This piece joins a robot hand's bracket arm to an upright stand.

Datum: the middle of the arm's top rear edge.

- The arm's rear face is 38.5 mm wide and 19.3 mm high. It has 2.5 mm pilot holes for M3 thread-forming screws at ±5 mm, 3.5 mm down, and at ±14.5 mm, 16.3 mm down. A socket of 12.3 × 4.3 mm, 2.3 mm deep, is centred 9.65 mm down.
- The stand's flat face has M3 threads at ±15.5 mm, 29.8 mm down, and at ±11 mm, 5.3 mm up. These bolts go in from the front with a straight driver, with the arm already fitted. Their heads are 3 mm high.
- The hand's wrist shelf is set on last. It fills the space above the arm to 8 mm up, and ends 0.5 mm in front of the arm's rear face.
- Load: 4.9 N at 99 mm and 3.4 N at 69 mm in front of the arm's rear face, both downward. Side knocks: 8 N, 172 mm up.
- 50 a year, indoors.

The foot has to lie flat on the stand, so I print it in PETG on its mounting face. That face is 9 mm behind the arm. The moment there is 4.9 × 108 + 3.4 × 78 = 794 N mm, which puts about 10 N on each upper bolt.

The base is a 3 mm plate, 43.5 mm high. A pedestal rises from it to meet the arm and flares into the plate underneath. Around the upper bolts the plate grows to a 5 mm lug. Its front lies 4 mm behind the arm's rear face, so a 3 mm bolt head still clears the wrist shelf by 1.5 mm.

The screws into the arm come from behind. Their heads lie in recesses 3.5 mm deep, so the foot sits flush. They can be reached only while it is off the stand.

A 12 × 4 mm spigot locates the arm. A side knock twists the foot and puts 8 × 184/(4 × 22) = 17 N across each stand bolt.

The part in build123d (millimetres):

```python
"""Bracket foot.

x runs across, y back toward the stand, z up. The brief's datum, the middle of the arm's top rear edge, is at (0, 69, 0).
"""

from collections import namedtuple
from build123d import *

LEAD_IN = 0.3
M3_CLEAR = 3.4
M3_HEAD_ROOM = 6
BRACKET_END = (63, -19.3)
BRACKET_JOINT = 69
FOOT_W, FOOT_Y, FOOT_Z, PEDESTAL_W, FOOT_FLARE = 38.5, (75, 78), (-34, 9.5), 37.5, 5.5
FOOT_WAIST, FOOT_TOP_W, FOOT_LUG_FRONT = -16, 31, 73
FOOT_SCREW_ROWS, FOOT_SCREW_SEAT = [(14.5, -16.3), (5, -3.5)], 74.5
FOOT_SCREWS = [(side * x, z) for x, z in FOOT_SCREW_ROWS for side in (-1, 1)]
FOOT_HOLE_EDGE = 4.2
FOOT_HOLE_ROWS = [(15.5, FOOT_Y[0], FOOT_Z[0] + FOOT_HOLE_EDGE), (11, FOOT_LUG_FRONT, FOOT_Z[1] - FOOT_HOLE_EDGE)]
SPIGOT = (12, 2, 4)
Y = Vector(0, 1, 0)
ON_FLOOR = (Align.CENTER, Align.CENTER, Align.MIN)
Bore = namedtuple("Bore", "at along d depth mouth for_insert blind", defaults=[None, False, False])


def outline(*corners):
    """A polygon of (u, v) corners; a third number rounds that corner."""
    points = [c[:2] for c in corners]
    area = sum(a[0] * b[1] - a[1] * b[0] for a, b in zip(points, points[1:] + points[:1]))
    with BuildSketch() as sketch:
        Polygon(*(points if area > 0 else points[::-1]), align=None)
        for u, v, r in (c for c in corners if len(c) == 3):
            fillet(sketch.vertices().sort_by_distance((u, v, 0))[0], r)
    return sketch.sketch


def both_sides(*corners):
    """The corners of one side, then their mirror images about u = 0."""
    return [*corners, *((-u, *rest) for u, *rest in reversed(corners))]


def block(x, y, z, mode=Mode.ADD):
    """A box between limits; a single number is a width about zero."""
    spans = [(-s / 2, s / 2) if isinstance(s, (int, float)) else s for s in (x, y, z)]
    with Locations(tuple(sum(s) / 2 for s in spans)):
        Box(*(abs(s[1] - s[0]) for s in spans), mode=mode)


def about(centre, width):
    return centre - width / 2, centre + width / 2


def facing(y):
    """The x-z sketch plane at depth y; it extrudes toward the front, -y."""
    return Plane.XZ.offset(-y)


def mouth_of(bore):
    return bore.mouth or bore.d + 2 * LEAD_IN


def cutter(d, depth, mouth):
    with BuildPart() as tool:
        Cylinder(d / 2, depth, align=ON_FLOOR)
        Cone(mouth / 2, d / 2, (mouth - d) / 2, align=ON_FLOOR)
    return tool.part


def drill(bores):
    """Cuts each bore, with a lead-in chamfer at its mouth."""
    add([seat(bore.at, bore.along) * cutter(bore.d, bore.depth, mouth_of(bore)) for bore in bores], mode=Mode.SUBTRACT)


def seat(at, normal):
    """The place of a screw, pin or insert whose z axis points along normal."""
    return Plane(at, z_dir=normal).location


FOOT_SPIGOT_Z = BRACKET_END[1] / 2
FOOT_BORES = [*(Bore(Vector(x, BRACKET_JOINT, z), Y, M3_CLEAR, FOOT_SCREW_SEAT - BRACKET_JOINT) for x, z in FOOT_SCREWS),
              *(Bore(Vector(side * x, y, z), Y, M3_CLEAR, FOOT_Y[1] - y) for x, y, z in FOOT_HOLE_ROWS for side in (-1, 1))]

low, flare_start = BRACKET_END[1], FOOT_Y[0] - FOOT_FLARE
with BuildPart() as foot:
    block(FOOT_W, FOOT_Y, FOOT_Z)
    # pedestal, flared into the plate below, with a thicker lug for the upper bolts
    with BuildSketch(Plane.YZ):
        with BuildLine():
            Polyline((flare_start, low), (BRACKET_JOINT, low), (BRACKET_JOINT, 0), (FOOT_LUG_FRONT - 1.5, 0), (FOOT_LUG_FRONT, 1.5),
                     (FOOT_LUG_FRONT, FOOT_Z[1]), (FOOT_Y[0], FOOT_Z[1]), (FOOT_Y[0], low - FOOT_FLARE + 0.5))
            TangentArc((flare_start, low), (FOOT_Y[0], low - FOOT_FLARE + 0.5), tangent=(1, 0))
        make_face()
    extrude(amount=PEDESTAL_W / 2, both=True)
    with BuildSketch(facing(FOOT_Y[1])):
        add(outline(*both_sides((FOOT_W / 2, FOOT_Z[0], 3), (FOOT_W / 2, FOOT_WAIST), (FOOT_TOP_W / 2, FOOT_Z[1], 3))))
    extrude(amount=FOOT_Y[1] - BRACKET_JOINT, mode=Mode.INTERSECT)
    block(SPIGOT[0], (BRACKET_JOINT - SPIGOT[1], BRACKET_JOINT), about(FOOT_SPIGOT_Z, SPIGOT[2]))
    chamfer(foot.edges().group_by(Axis.Y)[0], 0.5)
    with Locations(*(seat((x, FOOT_SCREW_SEAT, z), Y) for x, z in FOOT_SCREWS)):
        Cylinder(M3_HEAD_ROOM / 2, 10, align=ON_FLOOR, mode=Mode.SUBTRACT)
    drill(FOOT_BORES)

result = foot.part
```
